A welding robot's cast base has a round chamber, 232 mm across and open downwards, in which about 1.2 m of greased cable harness lies coiled and winds as the waist turns; this part closes the chamber and carries the coil, which weighs less than 1 kg. Its seat is a ledge in a recess 262 mm across and 7 mm deep, measured up from the base's mounting face, with three M4 threads evenly spaced on a 248 mm circle, and nothing may stand below that face because the base is bolted down on it. The air holds grinding dust, and 1,200 are needed a year.

The part only has to hold a light coil and keep dust out, so a flat disc of S235 is enough, laser cut and zinc plated against rust.

At 260 mm across it drops into the 262 mm recess with 1 mm to spare all round, and laps the ledge by 14 mm outside the 232 mm opening.

The thickness comes from the depth. A 2 mm sheet and a 4 mm high M4 cap head take 6 of the 7 mm, which leaves 1 mm above the mounting face. A 4 mm sheet would push the heads 1 mm through it.

Three 4.5 mm clearance holes match the threads. There are no other openings, so the grease stays above the plate and the harness finds no edge to catch on.

CAD program (build123d, mm):

```python
"""Cellar plate. z = 0 is the face that lies on the ledge, 7 mm above the base's mounting face; z points down, toward that face."""

import math
from collections import namedtuple
from build123d import *

STOCK = 3  # left on cast faces that are machined
LEAD_IN = 0.5
PITCH = {3: 0.5, 4: 0.7, 5: 0.8, 6: 1, 8: 1.25, 10: 1.5, 12: 1.75, 16: 2, 20: 2.5}  # ISO 261
CLEAR = {3: 3.4, 4: 4.5, 5: 5.5, 6: 6.6, 8: 9, 10: 11, 16: 18}  # ISO 273
DRILL_POINT = 140
CELLAR_PLATE = (260, 2)


def up(z, x=0, y=0):
    return Plane((x, y, z), x_dir=(1, 0, 0), z_dir=(0, 0, 1))


def polar(r, angle, x=0, y=0):
    return x + r * math.cos(math.radians(angle)), y + r * math.sin(math.radians(angle))


def ring(circle, count, first=None):
    """Points on a bolt circle; they straddle the x axis unless the first one's angle is given."""
    return [polar(circle / 2, (180 / count if first is None else first) + 360 * k / count) for k in range(count)]


def oblong(x0, x1, y0, y1, r):
    return [(x0 + r, y0 + r, r), (x1 - r, y0 + r, r), (x1 - r, y1 - r, r), (x0 + r, y1 - r, r)]


def places(plane, points=((0, 0),), lift=0):
    return [plane.location * Pos(x, y, lift) for x, y in points]


CENTRE = [(0, 0)]
Facing = namedtuple("Facing", "plane span high corner", defaults=(STOCK + 1, 1))  # an open face
Pocket = namedtuple("Pocket", "plane span high corner")  # a floor between walls
Seat = namedtuple("Seat", "plane d depth at lead above slope", defaults=(CENTRE, LEAD_IN, 0, 45))  # a bored seat with its lead-in
Groove = namedtuple("Groove", "plane d wide")  # inside a seat, half its width to each side of the plane
Holes = namedtuple("Holes", "plane at d depth kind above", defaults=("drill", 0))  # kind: drill, tap, ream, hand ream or sink


def tangents(corners):
    """The straight stretches of an outline that runs anticlockwise round circles (x, y, radius); a negative radius is a hollow corner."""
    lines = []
    for (x0, y0, r0), (x1, y1, r1) in zip(corners, corners[1:] + corners[:1]):
        a = math.atan2(y1 - y0, x1 - x0) - math.acos((r0 - r1) / math.hypot(x1 - x0, y1 - y0))
        lines.append(((x0 + r0 * math.cos(a), y0 + r0 * math.sin(a)), (x1 + r1 * math.cos(a), y1 + r1 * math.sin(a))))
    return lines


def outline(corners, plane=Plane.XY, grow=0):
    """The face inside that outline, grown all round."""
    lines = tangents([(x, y, r + grow) for x, y, r in corners])
    with BuildSketch(plane) as sketch:
        with BuildLine():
            for (a, b), (c, _) in zip(lines, lines[1:] + lines[:1]):
                Line(a, b)
                TangentArc(b, c, tangent=Vector(b) - Vector(a))
        make_face()
    return sketch.sketch.face()


def prism(corners, plane, high, grow=0, mode=Mode.ADD):
    extrude(outline(corners, plane, grow), high, dir=plane.z_dir, mode=mode)


def spun(profile, plane=Plane.XY, mode=Mode.ADD):
    """Revolves a profile of (radius, height) about the plane's normal; a third number rounds that corner."""
    with BuildSketch(Plane(plane.origin, x_dir=plane.x_dir, z_dir=-plane.y_dir)) as sketch:
        with BuildLine():
            Polyline(*[p[:2] for p in profile], close=True)
        make_face()
        for r, z, radius in (p for p in profile if len(p) > 2):
            fillet(sketch.vertices().sort_by_distance((r, z, 0))[0], radius)
    revolve(sketch.sketch.faces(), Axis(plane.origin, plane.z_dir), mode=mode)


def rods(plane, points, d, high, mode=Mode.ADD):
    """Round bosses, or plain holes, from the plane along its normal."""
    with BuildSketch(plane) as sketch:
        with Locations(*points):
            Circle(d / 2)
    extrude(sketch.sketch, high, dir=plane.z_dir, mode=mode)


def drilled_depth(hole):
    """A tap needs three pitches of hole under the thread, a machine reamer 2 mm."""
    return hole.depth + {"tap": 3 * PITCH.get(hole.d, 0), "ream": 2, "hand ream": 0.5}.get(hole.kind, 0)


def drill_size(hole):
    return round(hole.d - {"tap": PITCH.get(hole.d, 0), "ream": 0.2, "hand ream": 0.2}.get(hole.kind, 0), 2)


def machine(cuts):
    """Takes the machined faces, seats and holes out of the piece."""
    for cut in cuts:
        if isinstance(cut, (Facing, Pocket)):
            prism(oblong(*cut.span, cut.corner), cut.plane, cut.high, mode=Mode.SUBTRACT)
            continue
        if isinstance(cut, Groove):
            rods(cut.plane.offset(-cut.wide / 2), CENTRE, cut.d, cut.wide, Mode.SUBTRACT)
            continue
        r = cut.d / 2
        if isinstance(cut, Seat):
            mouth = [(r, -cut.lead / math.tan(math.radians(cut.slope))), (r + cut.lead, 0), (r + cut.lead, cut.above)] if cut.lead else [(r, cut.above)]
            profile = [(0, -cut.depth), (r, -cut.depth), *mouth, (0, cut.above)]
        else:
            core, deep = drill_size(cut) / 2, drilled_depth(cut)
            point = 0 if cut.kind == "sink" else core / math.tan(math.radians(DRILL_POINT / 2))
            profile = [(0, -deep - point), (core, -deep), (core, -cut.depth), (r, -cut.depth), (r, cut.above), (0, cut.above)]
        with BuildPart() as cutter:
            spun(list(dict.fromkeys(profile)))
        add([place * cutter.part for place in places(cut.plane, cut.at)], mode=Mode.SUBTRACT)


def passed(plane, points, d, depth):
    return Holes(plane, points, CLEAR[d], depth + 1)


CELLAR_SCREWS = ring(248, 3, 0)

d, thick = CELLAR_PLATE
with BuildPart() as floor:
    rods(Plane.XY, CENTRE, d, thick)
    machine([passed(up(thick), CELLAR_SCREWS, 4, thick)])

result = floor.part
```
